- A lowering valve screws into a cylinder's inner barrel and passes out through the thin oil jacket. This part closes the gap round the valve, so that the tank doesn't leak.
- Datum: the cylinder's axis; distances go outward along the valve.
- Jacket: 73 mm tube, 2.5 wall, with a 22 mm hole.
- Valve shank: 14 mm diameter. A groove from 36.5 to 39.3, 11.2 in diameter, holds an 11 x 2 O-ring.
- The valve's oil outlet, in the shank, reaches out to 33.25 and must stay open to the tank.
- The valve's hexagon begins at 43.5.
- Only the tank's oil stands against it, without pressure.
- The valve's thread sets its line, and the jacket is welded on separately, so expect a small misalignment.
- 3,000 a year, outdoors.

The O-ring needs a smooth round bore, and a 2.5 mm jacket wall is too thin to give one. So a turned ring is welded into the jacket's hole. S235 welds well and is strong enough where there is no pressure.

The bore is 14.4 mm. It leaves the O-ring 1.6 mm of room for its 2 mm cord, a squeeze of a fifth, and gives the shank 0.2 mm all round for misalignment after welding.

The sleeve runs from 33.5 to 42.5 mm, 9 mm long. Its inner end stops just short of the oil outlet, and its outer end stays 1 mm off the hexagon, so the valve tightens on its own seat and not on the sleeve. The 6 mm that stand outside the jacket give the weld a corner.

A slim cone opens the outer end to 15.4 mm, wider than the O-ring's 15.2, so that the ring slides in uncut. The outside is 21.9 mm for the 22 mm hole.

The model, in CadQuery:

```python
"""Valve sleeve. Its origin is the middle of the inner end, 33.5 mm from the cylinder's axis; z points outward along the valve."""

import cadquery as cq

EDGE = 0.5  # chamfer of turned edges
BOSS_D = 21.9
SLEEVE_L = 9
SLEEVE_BORE = 14.4

result = (
    cq.Workplane("XY")
    .circle(BOSS_D / 2)
    .extrude(SLEEVE_L)
    .edges("%CIRCLE")
    .chamfer(EDGE)
    .faces(">Z")
    .workplane(origin=(0, 0, SLEEVE_L))
    .cskHole(SLEEVE_BORE, SLEEVE_BORE + 2 * EDGE, 40)
)
```
